A round aluminium sleeve slides up and down through the lid of a microwave cavity. This part guides it there, so that metal never rubs on metal.

From the lid's top, z = 0:
- Lid: 20 thick, bore 136, top edge broken by 0.5.
- Sleeve: 128 across; it travels 80 at 3.5 mm/s, a few times a day, with only slight side load.
- Room: 25 free below the lid, 30 above, and 15 round the bore.
- Air up to 100 °C with stray microwaves; no grease allowed.
- It should go in from above without tools or loose fasteners, and stay put when the sleeve moves either way.

One per machine, ten machines a year.

No grease, 100 °C and stray microwaves point to PTFE: it slides dry and hardly heats in the field. At ten a year it is turned from tube, in one chucking, so bore and seat run true to each other.

- The bore is 129, half a millimetre clear of the sleeve all round. PTFE grows with heat, and a tight bush would grip.
- The outside is 136, the lid's bore, which leaves a wall of 3.5, thin enough to flex.
- A flange 3 thick and 148 across stops it from going down.
- A barb 0.5 proud stops it from coming up. It begins 20.2 below the flange, so it clears the 20 lid and snaps out. Its lower end tapers to 135 to enter the bore.
- The bore's lower edge is flared, so the sleeve finds its way in from below.

The model, in build123d:

```python
"""Lid bush. Its barb snaps under the lid."""

from build123d import *

LID_T = 20
SLEEVE_R = 64


def outline(points, plane=Plane.XY, radius=0):
    with BuildSketch(plane, mode=Mode.PRIVATE) as sketch:
        with BuildLine():
            Polyline(*points, close=True)
        make_face()
        if radius:
            fillet(sketch.vertices(), radius)
    return sketch.sketch


def turned(*profile, place=Location(), mode=Mode.ADD):
    """Revolves (r, z) points about the z of a place."""
    plane = Plane(place)
    section = outline(profile, Plane(origin=plane.origin, x_dir=plane.x_dir, z_dir=-plane.y_dir))
    revolve(section, Axis(plane.origin, plane.z_dir), mode=mode)


bore, seat, under = SLEEVE_R + 0.5, SLEEVE_R + 4, -LID_T - 0.2
with BuildPart() as bush:
    turned((bore, 3), (SLEEVE_R + 10, 3), (SLEEVE_R + 10, 0), (seat, 0), (seat, under), (seat + 0.5, under), (seat + 0.5, under - 1), (seat - 0.5, under - 4), (bore + 0.7, under - 4), (bore, under - 2))

result = bush.part
```
